This bell crank turns an actuator's push into the lift of a mower's cutting deck. Take its M12 pivot bolt as datum, y rearward and z up, in mm. An 8 mm pin for actuator and tie rod sits at y -4.6, z 65.8. A 22 mm cross tube that joins both sides of the machine passes at y -8.0, z 113.7. The deck hangs from an M10 screw at y 179.8, z -87.7, and that screw can be reached only from the machine's middle. The pivot bolt turns with the crank in a bush on the outboard side, and a locknut sits on it against the crank's inboard face. Each side has an actuator that can push with 2,000 N, and if the deck jams at this corner, the tube brings the other side's push here too, so this crank may have to carry 4,000 N. It swings through 46 degrees, outdoors. Production is 1,200 a year.

A push of 4,000 N at 66 mm from the pivot makes 264 N m, which the long arm must carry. I cut the crank from 6 mm S235 by laser. At the pivot the arm is 40 mm wide less the 12 mm thread, a section modulus of about 1,560 mm³, so the stress is 170 MPa, under the 235 MPa at which S235 yields.

The arm tapers to a 14 mm radius at the deck's end, as the bending falls away. The upright arm runs from 18 mm radius to 17 mm round the tube, which leaves nearly 6 mm of metal beside its 22.3 mm hole for the weld.

The pivot is tapped M12 and the locknut jams the thread, so the bolt turns with the crank and its plain shank runs in the bush. The pin's hole is reamed to 8.2 mm. At the deck's end a 12.5 mm hole locates a weld nut on the outboard face. The screw can then go in from the inside without a second spanner.

The model, in FreeCAD:

```python
"""Front crank, drawn flat about its pivot: x here is the brief's y, y is its z, and the thickness runs along z."""

import math
import FreeCAD as App
import Part
from FreeCAD import Vector

PIN_FIT = 8.2
LINK_T = 6  # the crank's thickness
LEAN, PIN_R, TUBE_R = 4, 66, 114  # the upright arm: its lean, the actuator's pin and the cross tube
ARM, ARM_DROP = 200, 26  # the long arm and its angle below level
TUBE_D = 22
WELD_NUT = (17, 8, 12.5, 1.1)  # DIN 929 M10: across flats, height, its hole, its pilot's length


def polar(r, angle, about=(0, 0)):
    return Vector(about[0] + r * math.cos(math.radians(angle)), about[1] + r * math.sin(math.radians(angle)), 0)


def band(*circles):
    """The face inside a band drawn anticlockwise round the circles (u, v, r)."""
    pairs = list(zip(circles, circles[1:] + circles[:1]))
    normals = [math.degrees(math.atan2(b[1] - a[1], b[0] - a[0]) - math.acos((a[2] - b[2]) / math.dist(a[:2], b[:2]))) for a, b in pairs]
    edges = []
    for k, (a, b) in enumerate(pairs):
        start, sweep = normals[k - 1], (normals[k] - normals[k - 1]) % 360
        edges.append(Part.Arc(*(polar(a[2], start + sweep * f, a) for f in (0, 0.5, 1))).toShape())
        edges.append(Part.LineSegment(polar(a[2], normals[k], a), polar(b[2], normals[k], b)).toShape())
    return Part.Face(Part.Wire(edges))


PIN, TUBE_AT, ARM_END = polar(PIN_R, 90 + LEAN), polar(TUBE_R, 90 + LEAN), polar(ARM, -ARM_DROP)
top = TUBE_AT
top_r = 17
holes = [(Vector(0, 0, 0), 12), (PIN, PIN_FIT), (TUBE_AT, TUBE_D + 0.3), (ARM_END, WELD_NUT[2])]
arm = True

lever = band((0, 0, 18), (top.x, top.y, top_r)).extrude(Vector(0, 0, LINK_T))
if arm:
    lever = lever.fuse(band((0, 0, 20), (ARM_END.x, ARM_END.y, 14)).extrude(Vector(0, 0, LINK_T)))
for at, d in holes:
    lever = lever.cut(Part.makeCylinder(d / 2, LINK_T, at))

result = lever.removeSplitter()
Part.show(result)
```
